- Keep rain off a tilt sensor and its wiring on a track inspection robot.
- Seat: a flat plate, 88 × 92 mm, with a rubber gasket squeezed to 0.8 mm. The plate's middle is the datum.
- Four M4 screws come up through the plate at ±37 mm and ±39 mm, the larger along the 92 side.
- The sensor, 36 × 42 × 21 mm high, stands in the middle. Its leads need about 15 mm above it to bend.
- One long side faces the robot's tower. It takes two M8 panel sockets with nuts, 19 mm apart, and a grommet for a 10 mm hole in a 3 mm wall.
- No height limit nearby; knocks from boots and tools are likely.
- 30 a year, with no money for a mould.

Boots and tools will hit this box, and 30 a year can't carry a casting tool, so I mill it from solid 6061-T6 and anodise it.

It is 88 × 92 × 44 mm, with 3 mm walls and roof. The wall suits the grommet's groove. The cavity is 41 mm deep, which leaves about 20 mm over the sensor for its leads.

Each corner stays solid for a blind M4 thread, 10 mm deep. No screw hole breaks through to the outside. The hollow corners beside these bosses have a 6.5 mm radius, so a 12 mm cutter can follow them to full depth.

The two 8.2 mm socket holes sit 10 mm above the open rim. The 10 mm grommet hole is 27 mm up, above one of the sockets, so its leads pass clear of the socket's nut.

The part in build123d (millimetres):

```python
"""Box cover, the way up it stands.

The origin is over the plate's middle, at the open rim, 0.8 mm above the plate; the tower is on the -x side.
"""

from collections import namedtuple
from build123d import *

RIGHT = (1, 0, 0)
UP = (0, 0, 1)
SIDES = (-1, 1)
PITCH = {3: 0.5, 4: 0.7, 5: 0.8, 6: 1, 8: 1.25, 10: 1.5}
BOX_W = 88
BOX_D = 92
BOX_H = 44
BOX_WALL = 3
BOX_SCREW = (37, 39)
BOX_SOCKETS = [(3, 10), (22, 10)]
BOX_GROMMET = (20, 27)
Bore = namedtuple("Bore", "at along d depth kind sink", defaults=("drilled", 0))


def tapped(at, along, m, depth, kind="tapped"):
    """A thread Mm: "tapped" through, or "blind"."""
    return Bore(at, along, m, depth, kind)


def drill(bores):
    for b in bores:
        with Locations(Plane(b.at, z_dir=b.along)):
            rod(b.d, 0, b.depth, mode=Mode.SUBTRACT)
            if b.kind == "blind":
                rod(b.d - PITCH[b.d], 0, b.depth + 3 * PITCH[b.d], mode=Mode.SUBTRACT)
            if b.kind == "reamed":
                add(turned([(0, 0), (b.d / 2, 0), (b.d / 2, b.depth + 2), (0, b.depth + 2 + 0.3 * b.d)]), mode=Mode.SUBTRACT)
            if b.sink:
                Cone(b.sink / 2, 0, b.sink / 2, align=(Align.CENTER, Align.CENTER, Align.MIN), mode=Mode.SUBTRACT)


def rod(d, z0, z1, at=(0, 0), mode=Mode.ADD):
    with Locations((*at, (z0 + z1) / 2)):
        Cylinder(d / 2, z1 - z0, mode=mode)


def outline(points, plane=Plane.XY):
    """A face through corners (u, v) or (u, v, radius)."""
    corners = [p[:2] for p in points]
    if sum(a[0] * b[1] - a[1] * b[0] for a, b in zip(corners, corners[1:] + corners[:1])) < 0:
        corners.reverse()
    with BuildSketch(plane) as sketch:
        Polygon(*corners, align=None)
        for u, v, r in (p for p in points if len(p) == 3):
            fillet(sketch.vertices().sort_by_distance((u, v, 0))[0], r)
    return sketch.sketch


def pad(w, h, r, at=(0, 0), plane=Plane.XY):
    with BuildSketch(plane) as sketch:
        with Locations(at):
            RectangleRounded(w, h, r)
    return sketch.sketch


def turned(profile, bores=()):
    """A solid of revolution about z, from (radius, z) corners."""
    with BuildPart() as part:
        revolve(outline(profile, Plane.XZ), Axis.Z)
        drill(bores)
    return part.part


def corners_of(half_x, half_y):
    return sorted({(i * half_x, j * half_y) for i in SIDES for j in SIDES})


BOX_CORNER_BORES = [tapped((*p, 0), UP, 4, 10, "blind") for p in corners_of(*BOX_SCREW)]
BOX_WALL_BORES = [*(Bore((-BOX_W / 2, *p), RIGHT, 8.2, BOX_WALL) for p in BOX_SOCKETS),
                  Bore((-BOX_W / 2, *BOX_GROMMET), RIGHT, 10, BOX_WALL)]


def box_cavity():
    x, y, boss, r = BOX_W / 2 - BOX_WALL, BOX_D / 2 - BOX_WALL, 9, 6.5
    with BuildSketch() as sketch:
        Rectangle(2 * x, 2 * y)
        with GridLocations(2 * x, 2 * y, 2, 2):
            RectangleRounded(2 * boss, 2 * boss, 2.4, mode=Mode.SUBTRACT)
        fillet([v for v in vertices() if abs(v.X) > x - 0.1 or abs(v.Y) > y - 0.1], r)
    return sketch.sketch


with BuildPart() as part:
    extrude(pad(BOX_W, BOX_D, 3), BOX_H)
    extrude(box_cavity(), BOX_H - BOX_WALL, mode=Mode.SUBTRACT)
    drill(BOX_CORNER_BORES + BOX_WALL_BORES)

result = part.part
```
